Two thin plastic half shells, left and right, meet in an upright seam at the front of a robot's base. Feet and chairs knock it, and one edge must not step behind the other. This part belongs to the right half, and the left half slides onto it sideways.

Datum: a plane touching the outer skin at the seam, 135 mm above the floor.

- The wall is 3.3 mm thick. The skin curves back by about 5 mm at 100 mm above and below the datum.
- The left half carries a flat lip whose front face lies 13.3 mm behind the datum plane. The pocket ahead of it is 15 mm deep, measured from the seam.
- Free length: 105 mm downward, 104 upward.
- Load: 100 N on either edge.
- Wiped wet. One per robot, 150 a year.

One face has to follow a curved shell and the other has to slide along a flat lip. A printed PETG block does both without tooling.

The lap is 28 mm wide and centred on the seam. Half is bonded behind the right shell; the other 14 mm reach into the left half's pocket and stop 1 mm short of its end. The back is flat and lies 13 mm behind the datum, so it passes the lip with 0.3 mm of play. A push on the left edge lands on the lap, and a push on the right edge carries the lap against the lip.

It is 200 mm long and fills nearly all the free height, so little of the seam is left unsupported. Because the shell curves away and the back does not, the thickness falls from about 10 mm in the middle to about 4 at the ends. The corners are rounded to 10 mm.

The model, in FreeCAD:

```python
"""Seam lap. Bonded behind the right half; the left half slides over it."""

import math
import FreeCAD as App
import Part
from FreeCAD import Vector


def sin(angle):
    return math.sin(math.radians(angle))


def cos(angle):
    return math.cos(math.radians(angle))


def tan(angle):
    return math.tan(math.radians(angle))


def facing(y, z, lean):
    """A plane on the middle line that looks forward and leans back."""
    return App.Placement(Vector(0, y, z), App.Rotation(Vector(1, 0, 0), 90 - lean))


BODY = [(0, -287, 287, 208, 3.7, 3.7, 0), (100, -306, 306, 218, 3.8, 3.8, 0), (200, -314, 314, 223, 3.8, 3.8, 0),
        (300, -310, 310, 226, 3.8, 3.8, 0), (400, -290, 290, 226, 3.8, 3.8, 0), (480, -264, 206, 218, 3.8, 3.3, -34),
        (550, -236, 134, 202, 3.8, 2.9, -62), (620, -209, 98, 187, 3.8, 2.7, -72), (700, -178, 93, 176, 3.8, 2.7, -64),
        (800, -140, 114, 166, 3.8, 2.7, -36), (900, -98, 138, 156, 3.8, 2.7, 2), (1000, -50, 166, 149, 3.8, 2.7, 46),
        (1100, 3, 200, 145, 3.8, 2.7, 95), (1200, 62, 238, 141, 3.7, 2.7, 148), (1260, 98, 260, 131, 3.4, 2.7, 178),
        (1304, 119, 250, 82, 2.8, 2.5, 185), (1323, 146, 220, 34, 2.3, 2.3, 183), (1323, 173, 193, 9, 2, 2, 183)]
DRAFT = 1.6  # the shell is a left and a right half, which the router can reach
WALL = 3.3
BOND = 0.15
LINING = -WALL - BOND
LAP = facing(-308, 135, -5)
LAP_SIZE = (28, 200)
LAP_BACK = -13


def blend(rows, t):
    """The cubic B-spline that the rows steer."""
    rows = [[2 * a - b for a, b in zip(rows[0], rows[1])], *rows, [2 * a - b for a, b in zip(rows[-1], rows[-2])]]
    k = min(max(int(t), 0), len(rows) - 4)
    f = t - k
    weights = ((1 - f) ** 3, 3 * f ** 3 - 6 * f ** 2 + 4, 1 + 3 * f + 3 * f ** 2 - 3 * f ** 3, f ** 3)
    return [sum(w * v for w, v in zip(weights, column)) / 6 for column in zip(*rows[k:k + 4])]


def skin_point(rows, t, angle, draft, out=0):
    if out:
        along = skin_point(rows, t + 0.01, angle, draft) - skin_point(rows, t - 0.01, angle, draft)
        round_it = skin_point(rows, t, angle + 0.5, draft) - skin_point(rows, t, angle - 0.5, draft)
        return skin_point(rows, t, angle, draft) + round_it.cross(along).normalize() * out
    z, y0, y1, half, n0, n1, mid = blend(rows, t)
    c, s = cos(angle), sin(angle)
    n, depth = (n0, mid - y0) if s < 0 else (n1, y1 - mid)
    r = (abs(c) ** n + abs(s) ** n) ** (-1 / n)
    return Vector(half * r * c, mid + (depth - tan(draft) * half * r * c) * r * s, z)


def sections(rows, angles, draft, out):
    last = 2 * len(rows) - 2
    for k in range(last + 1):
        points = [skin_point(rows, k / 2, angle, draft, out) for angle in angles]
        yield [Vector(p.x, p.y, points[0].z) for p in points] if k in (0, last) else points


def side_skin(out):
    """The left side of the body, grown by out; it runs on past the middle."""
    wires = []
    for points in sections(BODY, [7.5 * k for k in range(-13, 14)], DRAFT, out):
        legs = [Vector(-45 + out, p.y, p.z) for p in (points[-1], points[0])]
        curve = Part.BSplineCurve()
        curve.interpolate(Points=points, Parameters=[float(k) for k in range(len(points))])
        wires.append(Part.Wire([curve.toShape(),
                                *Part.makePolygon([points[-1], *legs, points[0]]).Edges]))
    return Part.makeLoft(wires, True, False, False, 8)


def lining_pad(plane, size, back):
    """A block behind the seam whose face follows the inside of the shell, in the plane's own frame."""
    width, height = size
    half = Part.makeBox(width / 2, height, 40, Vector(0, -height / 2, back))
    corners = [e for e in half.Edges
               if abs(e.BoundBox.ZLength - 40) < 0.01 and e.CenterOfMass.x > width / 4]
    half = half.makeFillet(10, corners)
    half = half.common(side_skin(LINING).transformed(plane.inverse().toMatrix()))
    return half.fuse(half.mirror(Vector(0, 0, 0), Vector(1, 0, 0))).removeSplitter()


result = lining_pad(LAP, LAP_SIZE, LAP_BACK)
Part.show(result)
```
